A 7 kg drone battery is lowered by hand many times a day, and this part guides and locates its right side on top of the frame. Take the line of two M4 threads, 42 mm apart, in the frame's flange as datum. The battery's rail, 20 mm wide and 6 mm thick, slides upright with its outer face 20 mm inboard of that line, and the battery's case lies 6 mm further in. The plate under the case stands 2.4 mm out from it and passes the guide too. An ear on the battery must come to rest 39 mm above the flange. The battery's other rail is 25 mm wide and must not enter if the pack is turned round. A body panel is braced from the outboard face by an M4 spacer, 5 mm forward of centre and 9 mm up. Grit and spray get in; 3,000 a year.

The groove has the same section all the way up, so I extrude it in 6061-T6 and saw it to 39 mm; the sawn top is then the ledge on which the battery's ear rests.

The groove is 20.8 mm wide, 0.4 mm clear on each side of the rail, and too narrow for the 25 mm one. Its floor leaves 0.4 mm behind the rail. The cheeks are 3.6 mm deep and stop 2.8 mm short of the battery's case, but only 0.4 mm short of the plate under it, so they can't be deeper. Over the top 10.4 mm the mouth flares by 6 mm a side at 30 degrees, so a heavy pack finds its way in without careful aim.

The two screws run down through the full height in holes lengthened across the frame, so the guide can be set to the battery before tightening. Aluminium slides on aluminium here with grit between, hence hard anodising. The spacer's M4 thread goes through the 8 mm back.

The part in build123d (millimetres):

```python
"""Narrow bay guide. The origin lies on the flange, midway between the two screws; X points rearward, Y outboard, Z up."""

import math
from collections import namedtuple
from build123d import *

PITCH = {3: 0.5, 4: 0.7, 5: 0.8, 6: 1, 8: 1.25, 12: 1.5}
CLEAR = {3: 3.4, 4: 4.5, 5: 5.5, 6: 6.6, 8: 8.5}
FRAME_H = 50
FLANGE_Y = 121  # line of the screws in the side members' flanges
FRAME_TOP = FRAME_H / 2
SHROUD_STAY = (-179, 34)
GUIDE_H, GUIDE_T, GUIDE_FLOOR, GUIDE_CHEEK, GUIDE_SCREWS, GUIDE_CATCH = 39, 8, 101.4, 3.6, (-21, 21), 17
FLARE, FLARE_ANGLE, TANK_PLAY = 6, 30, 1  # the mouth's flare and its angle; the screws' holes are twice TANK_PLAY longer than wide
LOCK_THREAD = 12
LEAD_IN = 1
BATTERY_AT = (-184, 0, 76)
RAIL_W = {-1: 20, 1: 25}
Y = Vector(0, 1, 0)
Z = Vector(0, 0, 1)
ADD = Mode.ADD
CUT = Mode.SUBTRACT


def slope(angle):
    return math.tan(math.radians(angle))


def rect(x0, x1, y0, y1, r=0):
    with BuildSketch() as sketch:
        with Locations(((x0 + x1) / 2, (y0 + y1) / 2)):
            RectangleRounded(abs(x1 - x0), abs(y1 - y0), r) if r else Rectangle(abs(x1 - x0), abs(y1 - y0))
    return sketch.face()


def slot(length, width, x=0, y=0, angle=0):
    with BuildSketch() as sketch:
        with Locations((x, y)):
            SlotOverall(length, width, rotation=angle)
    return sketch.face()


def outline(points, r=0, inset=0):
    """A polygon, moved in by inset; a third number gives a corner its own radius."""
    corners = [Vector(*p[:2]) for p in points]
    radii = [p[2] if len(p) > 2 else r for p in points]
    if sum(a.cross(b).Z for a, b in zip(corners, corners[1:] + corners[:1])) < 0:
        corners, radii = corners[::-1], radii[::-1]
    moved = []
    for k, corner in enumerate(corners):
        a, b = (corner - corners[k - 1]).normalized(), (corners[(k + 1) % len(corners)] - corner).normalized()
        moved.append((corner + Z.cross(a + b) * (inset / (1 + a.dot(b))), radii[k] and max(radii[k] - inset * math.copysign(1, a.cross(b).Z), 0.5)))
    with BuildSketch() as sketch:
        Polygon(*[p for p, _ in moved], align=None)
        for p, radius in moved:
            if radius:
                fillet(sketch.vertices().sort_by_distance(p)[0], radius)
    return sketch.face()


def both_sides(half):
    return [*half, *[(p[0], -p[1], *p[2:]) for p in half[::-1]]]


def merged(*faces, less=()):
    with BuildSketch() as sketch:
        for face in faces:
            add(face)
        for face in less:
            add(face, mode=CUT)
    return sketch.face()


def prism(face, start, end, draft=0, on=Plane.XY):
    """The face drawn from start to end along the plane's normal, narrowing by draft."""
    way = Z * abs(end - start)
    solid = Solid.extrude_taper(face, way, draft) if draft else Solid.extrude(face, way)
    return (solid if end > start else solid.mirror(Plane.XY)).moved(on.offset(start).location)


def pad(faces, start, end, draft=0, on=Plane.XY, mode=ADD):
    add([prism(f, start, end, draft, on) for f in (faces if isinstance(faces, list) else [faces])], mode=mode)


def pocket(faces, start, end, draft=0, on=Plane.XY):
    pad(faces, start, end, draft, on, CUT)


def spun(profile, at=Location(), inset=0):
    """A profile of (radius, z) turned about Z."""
    return Solid.revolve(Plane.XZ * outline(profile, inset=inset), 360, Axis.Z).moved(at)


def facing(point, way):
    return Plane(Vector(point), z_dir=way).location


Bore = namedtuple("Bore", "at way d depth kind", defaults=["drill"])


def drill_point(d):
    return d / 2 / slope(59)


def bore_profile(hole):
    r, depth = hole.d / 2, hole.depth
    if hole.kind == "tap":
        core, run = r - PITCH[hole.d] / 2, depth + 2 * PITCH[hole.d]
        return [(0, 0), (r, 0), (r, depth), (core, depth), (core, run), (0, run + drill_point(2 * core))]
    if hole.kind == "seat":
        return [(0, 0), (r + LEAD_IN / 2, 0), (r, LEAD_IN / 2), (r, depth), (0, depth)]
    if hole.kind == "sink":
        head, r = 1.12 * hole.d, CLEAR[hole.d] / 2
        return [(0, 0), (head, 0), (r, head - r), (r, depth), (0, depth)]
    return [(0, 0), (r, 0), (r, depth), (0, depth + drill_point(hole.d))]


def drill(holes):
    add([spun(bore_profile(h), facing(h.at, h.way)) for h in holes], mode=CUT)


GROOVE_Y = GUIDE_FLOOR - FLANGE_Y


def groove_half(s):
    return RAIL_W[s] / 2 + 0.4


def guide_section(s):
    """For the battery's rail on side s, about the line of its screws, whose long holes set it to the battery's width; the groove looks toward -Y."""
    half, x, tip = groove_half(s), GUIDE_SCREWS[1], GROOVE_Y - GUIDE_CHEEK
    side = [(GROOVE_Y, half, 0.4), (tip, half, 1), (tip, half + FLARE + 0.5, 1), (GROOVE_Y + 6, x - 1, 3), (-7, x - 1, 1), (-5, x + 4.5, 2), (5.5, x + 4.5, 3), (5.5, x - 4.5, 3), (GROOVE_Y + GUIDE_T, x - 4.5, 2)]
    return merged(outline([(x, y, r) for y, x, r in both_sides(side)]), less=[slot(CLEAR[4] + 2 * TANK_PLAY, CLEAR[4], x, -TANK_PLAY / 2, 90) for x in GUIDE_SCREWS])


GUIDE_HOLES = {1: [Bore((0, GROOVE_Y + GUIDE_T, GUIDE_CATCH), -Y, LOCK_THREAD, GUIDE_T + 3, "tap")],
               -1: [Bore((BATTERY_AT[0] - SHROUD_STAY[0], GROOVE_Y + GUIDE_T, SHROUD_STAY[1] - FRAME_TOP), -Y, 4, GUIDE_T + 2, "tap")]}
s = -1

half = groove_half(s) + FLARE
with BuildPart() as guide:
    pad(guide_section(s), 0, GUIDE_H)
    pocket([rect(-half, half, -60, GROOVE_Y + FLARE, FLARE + 1), rect(-40, 40, -60, GROOVE_Y)], GUIDE_H, GUIDE_H - (FLARE + 0.5) / slope(FLARE_ANGLE), FLARE_ANGLE)
    drill(GUIDE_HOLES[s])

result = guide.part
```
